- Carries the rotor of a robot joint's motor and drives its strain wave reducer: 0.85 N m peak, 3,030 rpm.
- Heights run from the gear-side face of the front bearing, positive away from the gear.
- Wave generator: bore 18, from −25.2 to −16.2, pressed on. A felt washer rubs on the shaft's end at −24.5.
- Grease seal for a 20 mm shaft: −5 to −1.
- Two 6804 bearings (20 × 32 × 7, inner ring 23.8 outside): from 0 and from +36.3.
- Magnet ring: bore 33, +12.5 to +26.5, bonded.
- Brake clutch: a shim, bore 20.1 and 28 outside, from +28 to +29, then a pressed hub, bore 19.98, to +36.3.
- Encoder ring: bonded, 19 mm collar, its disc resting on the shaft's end at +46.7.
- Inside: a 13.95 mm axle passes through, steadied by a pressed bush, 16 outside, from +40.4 to +46.4.
- 6,000 a year.

Torque hardly matters here: 0.85 N m in the thinnest part of the gear end makes about 1.4 MPa. Room for the axle sets the bore at 15 mm, which leaves 0.5 mm all round it and a 1.5 mm wall under the wave generator.

Outside, each step locates a neighbour. The 18.03 mm gear seat gives a 0.03 mm press and ends at a shoulder. Seal and bearings run on 20.01 mm. Behind the front bearing a 22.6 mm shoulder touches only the inner ring, and a 34.6 mm collar places the magnets. Their 32.94 mm seat leaves a glue gap, and its far end stops the clutch shim. The bore opens to 16 mm for the bush.

It is all round, so I turn it from 42CrMo4 bar. The seal track is hardened, because the lip rubs there at about 3 m/s, and the seats are ground in one holding so that gear, bearings and rotor share one axis.

The model, in build123d:

```python
"""Large motor shaft."""

import math
from types import SimpleNamespace
from build123d import *

SHOULDER_OFFSET = 119.8
WRIST_OFFSET = 85.35
PITCH = {2: 0.4, 2.5: 0.45, 3: 0.5, 4: 0.7, 5: 0.8, 6: 1}
BUTTON_HEAD = {2.5: (4.7, 1.4, 1.5), 3: (5.7, 1.65, 2), 4: (7.6, 2.2, 2.5)}  # ISO 7380: across, high, key
SEAM_CORD = 1
SPIGOT_STEP = 6
SEAM_PIN = 3
SEAM_PIN_LENGTH = 8
TIGHT = 0.03  # interference of a ground press fit on the diameter
BOND = 0.06  # glue gap on the diameter
TOP_STEP = 2.25  # bore under the cap, below the outside
RACE_STEP, BRIM_STEP = 5.5, 3.5  # the reducer's crossed rollers and the edge of its flexspline's brim, inside its screws' circle
FLANGE_DISC = 4
FLANGE_HUB = 1.5
AXLE_LIP = 1.2
AXLE_PLAY = 0.05  # the axle is ground this much under size, which is its glue gap in the flange
CORD = 1.5
FELT, FELT_FITTED = 2, 1.5  # keeps grease from the gap between shaft and axle
OUTPUT_SEAL, SEAL_STEP = 4, 0.5  # width of the lip seal round the circular spline, and the step that it is pressed against
SEAL_GAP = 0.3  # round the output flange, to the housing and to that seal
STAR_THICKNESS = 1.5
STAR_REACH = 1.7
SHIM, TRIM, CLUTCH_SPRING, PRESSURE_RING, LINING = 1, 0.3, 1.4, 1, 0.8  # the slip clutch under the star, from the shaft's shoulder up
CLUTCH_WALL = 1.5
CLUTCH_FLANGE = 1
CLUTCH_STEP = 0.5
CLUTCH_JOURNAL = TRIM + CLUTCH_SPRING + PRESSURE_RING + 2 * LINING + STAR_THICKNESS
CLUTCH_HUB = CLUTCH_JOURNAL + CLUTCH_FLANGE + CLUTCH_STEP
CLUTCH_PLAY = 0.2  # of star, pressure ring and trim shim on the hub, on the diameter
PIN_HEAD_HEIGHT = 2.5
PIN_STROKE = 3
SOLENOID, SOLENOID_LENGTH, SOLENOID_NOSE = 11, 18, 6
PLATE = 3.5
WAVE_HEIGHT = 1.6
ENCODER = 29
ENCODER_RING = 2
ENCODER_GAP = 1.4
RING_COLLAR = 2.5  # centres the motor's encoder ring on the shaft
RING_LIP, RING_SLIDE = 0.8, 0.7  # the output encoder ring's lip covers the axle's end, and stands clear of it by more than the joint's lengths can stray
RING_HUB = 6.3
SET_SCREW = 2
SET_SCREW_LENGTH = 3
SET_SCREW_Z = 3.3
BOARD = 1.6
DOWEL = 2
DOWEL_LENGTH = 8
STUD = 6
SLIP_RING, SLIP_RING_LENGTH = 8.4, 14


def slope(degrees):
    return math.tan(math.radians(degrees))


def polar(r, degrees, z=0):
    return (r * math.cos(math.radians(degrees)), r * math.sin(math.radians(degrees)), z)


LARGE_KIT = SimpleNamespace(name="Large", shaft=20, bore=15, cam=18, bearing=("6804", 32, 7, 23.8), seat=7, seal=(28, 4), wave=(26.4, 0.4, 50),
                            shim=28, lining=30, star=31, axle=14, axle_bore=12, bush=(16, 6), m=3)
SMALL_KIT = SimpleNamespace(name="Small", shaft=15, bore=11, cam=13.5, bearing=("6802", 24, 5, 17.9), seat=4, seal=(21, 3), wave=(19.6, 0.3, 35),
                            shim=22, lining=22, star=25, axle=10, axle_bore=8.5, bush=(12, 5), m=2.5)


class JointSize:
    """One size of joint. Its z runs from the output to the cap, its x out of the side port; the two axes meet at the origin."""

    def __init__(s, **sizes):
        vars(s).update(sizes)
        k = s.kit
        s.m, s.bearing_r, s.bearing_w = k.m, k.bearing[1] / 2, k.bearing[2]
        s.end = -s.out + s.band / 2
        s.high = s.rim + s.r * slope(s.rim_slope) + 1
        s.gear_r, s.top_r, s.spigot_r = s.gear_seat / 2, s.r - TOP_STEP, s.r - SPIGOT_STEP
        s.neck = s.band - 0.3
        s.seam_screw = BUTTON_HEAD[s.m][0] / 2 + 0.45  # from the neck's shoulder
        s.flange_z = -s.out - s.band / 2 + s.neck
        s.output_z = s.flange_z + FLANGE_DISC
        s.seat_z = s.output_z + s.gear_length
        s.race_r, s.race_z = s.gear_circle / 2 - RACE_STEP, s.seat_z - min(7.5, (s.gear_ring + 2.5) / 2)
        s.brim_r = s.gear_circle / 2 - BRIM_STEP
        s.seal_r, s.seal_top = s.gear_r + SEAL_STEP, s.output_z + SEAL_GAP + OUTPUT_SEAL
        s.cam_z = s.output_z + 2.3
        s.cam_top = s.cam_z + 9
        s.shaft_z = s.output_z + FLANGE_HUB + FELT_FITTED
        s.front_z = s.seat_z + 1
        s.stator_z = s.front_z + k.seat + 1 + s.winding
        s.stator_top = s.stator_z + s.stack
        s.star_z = s.stator_top + s.winding + 1.5
        s.shim_z = s.star_z - LINING - PRESSURE_RING - CLUTCH_SPRING - TRIM - SHIM
        s.rear_z = s.shim_z + SHIM + CLUTCH_HUB
        s.pin_r, s.star_r = s.motor / 2 + 3.5, s.motor / 2 + STAR_REACH
        s.pin_z = s.star_z - 0.5 - PIN_HEAD_HEIGHT
        s.plate_z = s.pin_z + PIN_HEAD_HEIGHT + PIN_STROKE
        s.lip_z = s.rear_z + s.bearing_w + WAVE_HEIGHT
        s.hub_z = s.lip_z + 1.3
        s.ring_z = s.hub_z + 0.5
        s.bush_z = s.ring_z - 0.3 - k.bush[1]
        s.board_z = s.ring_z + ENCODER_RING + ENCODER_GAP
        s.board_top = s.board_z + BOARD
        s.board_r = s.r - 3.2
        s.axle_z = s.flange_z + AXLE_LIP
        s.axle_top = s.board_top + ENCODER_GAP + RING_HUB - RING_LIP - RING_SLIDE
        s.guide_r, s.eye_r, s.pad_r = max(s.bearing_r + 5, ENCODER / 2 + 4), s.r - 5.8, s.r - 9.6
        s.boss_z = s.board_top + s.standoff


LARGE = JointSize(name="Large", r=45, band=8, out=63, port=SHOULDER_OFFSET - 63, blend=7, top=57, crown=8, rim=32.5, rim_slope=23, post_r=38, seam_screws=10,
                  kit=LARGE_KIT, gear=17, gear_seat=84, gear_length=26.5, gear_ring=19, gear_circle=74, gear_screws=12, spline=60, output_circle=54, output_screws=12,
                  motor=60, stack=14, winding=4.5, air_gap=43, rotor_bore=33, slots=18, poles=20, arms=4, clutch=(0.45, 66),
                  standoff=26, plug_way=9.5, window=5, guide=24, eyes=(3.1, 3.1))
MEDIUM = JointSize(name="Medium", r=38, band=7.5, out=50, port=50, blend=6, top=49, crown=7, rim=30, rim_slope=19, post_r=31.2, seam_screws=8,
                   kit=LARGE_KIT, gear=17, gear_seat=72, gear_length=18.5, gear_ring=10, gear_circle=66, gear_screws=12, spline=59, output_circle=52, output_screws=8,
                   motor=50, stack=14, winding=4, air_gap=35, rotor_bore=26, slots=18, poles=20, arms=4, clutch=(0.35, 33),
                   standoff=14, plug_way=9.5, window=9, guide=12, eyes=(2.6, 3.1))
SMALL = JointSize(name="Small", r=32, band=6.5, out=46, port=WRIST_OFFSET - 46, blend=3.5, top=43.5, crown=6, rim=27.5, rim_slope=14, post_r=25.5, seam_screws=8,
                  kit=SMALL_KIT, gear=11, gear_seat=58, gear_length=21, gear_ring=14, gear_circle=52.5, gear_screws=6, spline=42, output_circle=35, output_screws=6,
                  motor=40, stack=12, winding=3.6, air_gap=25.5, rotor_bore=17, slots=12, poles=14, arms=2, clutch=(0.25, 17),
                  standoff=11, plug_way=7.3, window=7, guide=12, eyes=(2.6, 2.8))
RATIO = 101  # 200 teeth on the held flexspline, 202 on the turning circular spline
LID_SEAL = 65
CABLE = 6
GROMMET = 9
TOOL_PIN = 6
TOOL_POST = 6
COUPLING = 11
DIAMOND_SHANK = 5
DIAMOND_HEAD = 5
GRIPPER_SCREWS = [(x, y) for x in (-25, 25) for y in (-14.5, 14.5)]


def half_section(points, rounds=()):
    """Half a section through the z axis, from (r, z) points; rounds: (index, radius) of the corners that are rounded."""
    with BuildSketch(Plane.XZ) as section:
        Polygon(*points, align=None)
        for index, radius in rounds:
            fillet(section.vertices().sort_by_distance((*points[index], 0))[0], radius)
    return section.sketch


ALONG_X, OVER = Rot(0, 90, 0), Rot(180, 0, 0)


def circle_of(diameter, count, z, start=0):
    return [Pos(polar(diameter / 2, start + 360 * i / count, z)) for i in range(count)]


def turned(outline):
    outside, inside = outline
    return half_section([*outside, *inside[::-1]])


def shaft_steps(s):
    """Diameter, start and end of each step of the motor shaft."""
    d, front, ring = s.kit.shaft, s.front_z + s.bearing_w, s.ring_z - RING_COLLAR
    return {"wave generator": (s.kit.cam + TIGHT, s.shaft_z, s.cam_top), "seal and front bearing": (d + 0.01, s.cam_top, front), "shoulder": (d + 2.6, front, s.stator_z - 2),
            "collar": (s.rotor_bore + 1.6, s.stator_z - 2, s.stator_z), "rotor": (s.rotor_bore - BOND, s.stator_z, s.shim_z),
            "brake and rear bearing": (d + 0.01, s.shim_z, ring), "encoder ring": (d - 1 - BOND, ring, s.ring_z)}


def motor_shaft_outline(s, steps=None):
    steps, outside = list((steps or shaft_steps(s)).values()), []
    for before, (d, low, high), after in zip([(0,), *steps], steps, [*steps[1:], (0,)]):
        r = d / 2
        outside += [(r - 0.2, low), (r, low + 0.35)] if before[0] < d else [(r, low)]
        outside += [(r, high - 0.35), (r - 0.2, high)] if after[0] < d else [(r, high)]
    bore, bush, low, high = s.kit.bore / 2, s.kit.bush[0] / 2, steps[0][1], steps[-1][2]
    return outside, [(bore + 0.3, low), (bore, low + 0.3), (bore, s.bush_z), (bush, s.bush_z), (bush, high - 0.3), (bush + 0.3, high)]


def make_motor_shaft(s):
    """Hardened where the seal's lip runs, then ground. z points away from the gear, as the brief's heights do;
    the brief's zero, the gear-side face of the front bearing, lies at z = -27.8 on the large shaft"""
    with BuildPart() as shaft:
        revolve(turned(motor_shaft_outline(s)), Axis.Z)
    return shaft.part


def clutch_journal(k):
    return k.shaft + 2 * CLUTCH_WALL


def standoff_depth(m, length):
    return min(length - 1.5, 2 * m)


def clutch_wave(s):
    return clutch_journal(s.kit) + 0.6, s.kit.shim - 0.4, s.clutch[0], CLUTCH_SPRING


def set_screw_place(k):
    return Pos((k.axle - AXLE_PLAY) / 2 + SET_SCREW_LENGTH, 0, SET_SCREW_Z) * ALONG_X


def at(frame, *point):
    return [round(v, 4) for v in (frame * Pos(*(point or (0, 0, 0)))).position]


RATINGS = {"Large": {"motor": 0.65, "winding": 5.4, "amps": 5.3, "reducer": "high-torque type, mean 51 N m, peak 70 N m, momentary 143 N m", "drive": {"rated": 42, "peak": 56, "speed": 180}},
           "Medium": {"motor": 0.42, "winding": 3.6, "amps": 2.9, "reducer": "short type, mean 27 N m, peak 37 N m, momentary 71 N m", "drive": {"rated": 22, "peak": 28, "speed": 180}},
           "Small": {"motor": 0.15, "winding": 2.4, "amps": 2.2, "reducer": "mean 8.9 N m, peak 11 N m, momentary 25 N m", "drive": {"rated": 8.9, "peak": 11, "speed": 360}}}
GREY, BLUE, BLACK = "#77787a paint", "#a5cbe6 plastic", "#161616 paint"
PIECES = {}


def made(name, material, finish, **more):
    PIECES[name] = {"folder": name.lower().replace(" ", "_"), "material": material, "finish": finish, **more}


def bought(name, sold_as, material, finish, grams, **more):
    PIECES[name] = {"bought": sold_as, "material": material, "finish": finish, "grams": grams, **more}


def thread(male, m, place, length, pitch=None):
    """A bought part's thread, along -z of its place."""
    return {"male": male, "d": m, "pitch": pitch or PITCH[m], "from": at(place), "to": at(place, 0, 0, -length)}


for piece in ("Foot", "Upper arm tube", "Forearm tube", "Tool flange"):
    made(piece, "aluminium 6061-T6", "aluminium")
made("Elbow", "aluminium A356", GREY)
made("Foot lid", "aluminium 5052-H32", "aluminium")
made("Pocket plug", "TPE", "black rubber")
made("Brake pin", "case-hardening steel 16MnCr5", "steel")
made("Brake spring", "spring steel", "steel")
made("Heat pad", "silicone", "grey rubber")  # filled to conduct heat
made("Tool board", "FR4", "green")
made("Last drive board", "FR4", "green")  # the small drive board, with the slip ring's fuse
for s, grams in ((LARGE, (58, 294, 257, 55, 110, 90, 53, 14, 0.6)), (MEDIUM, (37, 89, 111, 55, 69, 43, 38, 8, 0.4)), (SMALL, (29, 109, 92, 22, 51, 38, 21, 7, 0.2))):
    made(f"{s.name} housing", "aluminium A380", GREY)
    made(f"{s.name} cap", "PC-ABS", BLUE)
    made(f"{s.name} cap gasket", "foam", "black rubber")  # closed-cell EPDM
    made(f"{s.name} seam ring", "rubber CR", "black rubber")
    made(f"{s.name} slide ring", "acetal (POM)", "grey plastic", flexible=True)
    made(f"{s.name} output flange", "aluminium 6061-T6", "aluminium")
    made(f"{s.name} axle", "stainless steel 304", "steel")
    made(f"{s.name} motor shaft", "alloy steel 42CrMo4", "steel")
    made(f"{s.name} brake star", "steel C45", "steel")
    made(f"{s.name} heat sink plate", "aluminium A380", "aluminium")
    made(f"{s.name} drive board", "FR4", "green")
    made(f"{s.name} cable guide", "PA6", "white plastic")
    unit = f"strain wave reducer, hollow hat set {s.gear} in a crossed roller bearing of {2 * s.gear_r}, to order, {RATIO} to 1, {RATINGS[s.name]['reducer']}"
    bought(f"{s.name} reducer flexspline", unit, "alloy steel", "bright steel", grams[0])
    bought(f"{s.name} reducer bearing ring", unit, "bearing steel", "grey steel", grams[1])
    bought(f"{s.name} reducer circular spline", unit, "bearing steel", "grey steel", grams[2],
           threads=[thread(False, s.m, p * OVER, 6) for p in circle_of(s.output_circle, s.output_screws, s.output_z)])
    bought(f"{s.name} reducer wave generator", unit, "bearing steel", "bright steel", grams[3])
    unit = f"frameless torque motor {s.motor} x {s.stack}, bore {s.rotor_bore}, {RATINGS[s.name]['motor']} N m, wound to order for 48 V, {RATINGS[s.name]['winding']} A"
    bought(f"{s.name} stator stack", unit, "laminated silicon steel", "steel", grams[4])
    bought(f"{s.name} stator windings", unit, "copper, potted", "copper", grams[5])
    bought(f"{s.name} rotor", unit, "steel ring with neodymium magnets", "nickel", grams[6])
    bought(f"{s.name} output seal", f"rotary shaft seal {s.spline} x {2 * s.seal_r:g} x {OUTPUT_SEAL}, nbr, springless lip for grease, to order", "rubber NBR", "black rubber", grams[7])
    PIECES[f"{s.name} seam seal"] = {"bought": f"ORING {2 * s.spigot_r}x{SEAM_CORD}"}
    bought(f"{s.name} clutch spring", "wave spring washer {1:g} x {0:g} x {2}, {4} N at {3} high".format(*clutch_wave(s), s.clutch[1]), "spring steel", "bright steel", grams[8], flexible=True)
for k, grams in ((LARGE_KIT, (2.5, 0.7, 7, 12, 2.4, 0.4, 0.4, 0.45)), (SMALL_KIT, (1.4, 0.3, 8, 12, 1.6, 0.2, 0.25, 0.3))):
    made(f"{k.name} brake hub", "free-cutting steel 11SMnPb30", "steel")
    made(f"{k.name} pressure ring", "steel DC01", "steel")
    made(f"{k.name} lead guard", "PA6", "white plastic")
    bought(f"{k.name} clutch shim", f"shim ring DIN 988, {k.shaft} x {k.shim} x {SHIM}", "steel", "bright steel", grams[4])
    bought(f"{k.name} trim shim", f"precision shim ring {clutch_journal(k) + CLUTCH_PLAY:g} x {k.shim} x {TRIM}, picked from 0.1 to 0.5 in steps of 0.05", "spring steel", "bright steel", grams[7])
    bought(f"{k.name} friction lining", f"friction washer for torque limiters, {k.lining} x {clutch_journal(k) + 2 * CLUTCH_PLAY:g} x {LINING}, dry, friction 0.35", "phenolic friction lining", "brown plastic", grams[5])
    bought(f"{k.name} steady bush", f"plain bearing sleeve {k.axle} x {k.bush[0]} x {k.bush[1]}, bore {k.axle + 0.03:g} to {k.axle + 0.07:g} once pressed into H7, dry-running, for 5 m/s", "PEEK with PTFE", "black plastic", grams[6])
    PIECES[f"{k.name} bearing inner ring"] = PIECES[f"{k.name} bearing outer ring"] = {"bought": f"BEARING {k.bearing[0]}"}
    bought(f"{k.name} felt washer", f"felt washer {k.axle - 0.5} x {k.cam - 0.5:g} x {FELT}, self-adhesive", "felt", "grey felt", 0.1)
    bought(f"{k.name} shaft seal", f"rotary shaft seal {k.shaft} x {k.seal[0]} x {k.seal[1]}, nbr", "rubber NBR", "black rubber", grams[0])
    bought(f"{k.name} wave washer", f"wave spring washer for bearing {k.bearing[0]}, {k.bearing[1] - 0.4} x {k.wave[0]} x {k.wave[1]}, {k.wave[2]} N", "spring steel", "bright steel", grams[1], flexible=True)
    bought(f"{k.name} motor encoder ring", f"magnetic encoder ring {ENCODER}, bore {k.bore}, nonius tracks of 32 and 31 pole pairs, hub to order", "steel with a bonded ferrite face", "blackened steel", grams[2])
    bought(f"{k.name} output encoder ring", f"magnetic encoder ring {ENCODER}, bore {k.axle}, nonius tracks of 32 and 31 pole pairs, keyed hub to order", "steel with a bonded ferrite face", "blackened steel", grams[3],
           threads=[thread(False, SET_SCREW, set_screw_place(k), SET_SCREW_LENGTH)])
    unit = f"tubular push solenoid {SOLENOID} x {SOLENOID_LENGTH}, 48 V, 1.5 W to hold, stroke {PIN_STROKE}" + (", with release button" if k is LARGE_KIT else "")
    bought(f"{k.name} solenoid", unit, "steel and copper", "zinc steel", 11, threads=[thread(True, SOLENOID_NOSE, Location(), PLATE - 0.3, 0.5)])
    bought(f"{k.name} solenoid plunger", unit, "nickel-plated steel", "steel", 1.5)
CAP_SCREWS = ((2.5, 8), (2.5, 20), (3, 8), (3, 16), (3, 25), (5, 12), (6, 10))
BUTTON_SCREWS = ((2.5, 5), (2.5, 6), (2.5, 8), (2.5, 18), (3, 6), (3, 8), (3, 18), (3, 30), (4, 8))
PIECES.update({f"Cap screw M{m}x{n}": {"bought": f"ISO4762 M{m}x{n}"} for m, n in CAP_SCREWS})
PIECES.update({f"Button screw M{m}x{n}": {"bought": f"ISO7380 M{m}x{n}", "finish": "zinc steel"} for m, n in BUTTON_SCREWS})
PIECES.update({"Plate dowel": {"bought": f"ISO2338 {DOWEL}x{DOWEL_LENGTH}"}, "Earth washer": {"bought": "ISO7089 M4"},
               "Seam dowel": {"bought": f"ISO2338 {SEAM_PIN}x{SEAM_PIN_LENGTH}"}, "Set screw": {"bought": f"ISO4026 M{SET_SCREW}x{SET_SCREW_LENGTH}"}, "Lid seal": {"bought": f"ORING {LID_SEAL}x{CORD}"}})
for m, n, grams in ((3, LARGE.standoff, 5.7), (3, MEDIUM.standoff, 3.1), (2.5, SMALL.standoff, 2), (2.5, TOOL_POST, 1.2)):
    bought(f"Standoff M{m}x{n}", f"male-female hexagon standoff M{m} x {n} + {STUD}, {m + 2.5:g} across flats, brass", "brass", "brass", grams,
           threads=[thread(True, m, Location(), STUD), thread(False, m, Pos(0, 0, n), standoff_depth(m, n))])
for part, grams in (("case", 2), ("core", 1)):
    bought(f"Slip ring {part}", f"capsule slip ring {SLIP_RING} x {SLIP_RING_LENGTH}, 4 ways, 48 V, 1 A", "plastic with gold contacts", "black plastic", grams)
bought("Foot grommet", f"slit cable grommet with collar, for a {GROMMET} mm hole and {CABLE} mm cable", "rubber EPDM", "black rubber", 0.8)
bought("Base connector", "circular connector M17, 7 pins, keyed, panel, square flange, with gasket and leads, 63 V, 14 A", "nickel-plated zinc", "nickel", 28)
bought("Tool socket", "circular connector M8 A, 8 pins, panel, front mount, with sealing ring, 30 V, 1.5 A", "nickel-plated brass", "nickel", 5, threads=[thread(True, 8, Location(), 5, 0.5)])
bought("Coupling dowel", f"diamond locating pin, head {TOOL_PIN} f7 x {DIAMOND_HEAD}, shank {TOOL_PIN} m6 x {DIAMOND_SHANK}, hardened and ground", "tool steel", "bright steel", 1.8)
bought("Gripper coupling", "gripper coupling for ISO 9409-1-50-4-M6, with its cable", "aluminium", BLACK, 130, threads=[thread(False, 5, Pos(x, y, COUPLING), 8) for x, y in GRIPPER_SCREWS])
for part, material, finish, grams in (("body", "aluminium", BLACK, 380), ("cover", "aluminium", BLACK, 45), ("cover screw", "stainless steel", "steel", 0.3), ("worm", "steel", "steel", 26),
                                      ("knuckle", "aluminium", BLACK, 22), ("outer bar", "aluminium", BLACK, 24), ("inner link", "aluminium", BLACK, 36), ("finger", "aluminium", BLACK, 15),
                                      ("fingertip", "aluminium", "aluminium", 17), ("pad", "silicone", "black rubber", 1.4),
                                      ("short pin", "stainless steel", "steel", 2), ("long pin", "stainless steel", "steel", 3.8)):
    bought(f"Gripper {part}", "adaptive two-finger gripper, stroke 85, 24 V, with motor and worm gearbox", material, finish, grams)

result = make_motor_shaft(LARGE)
```
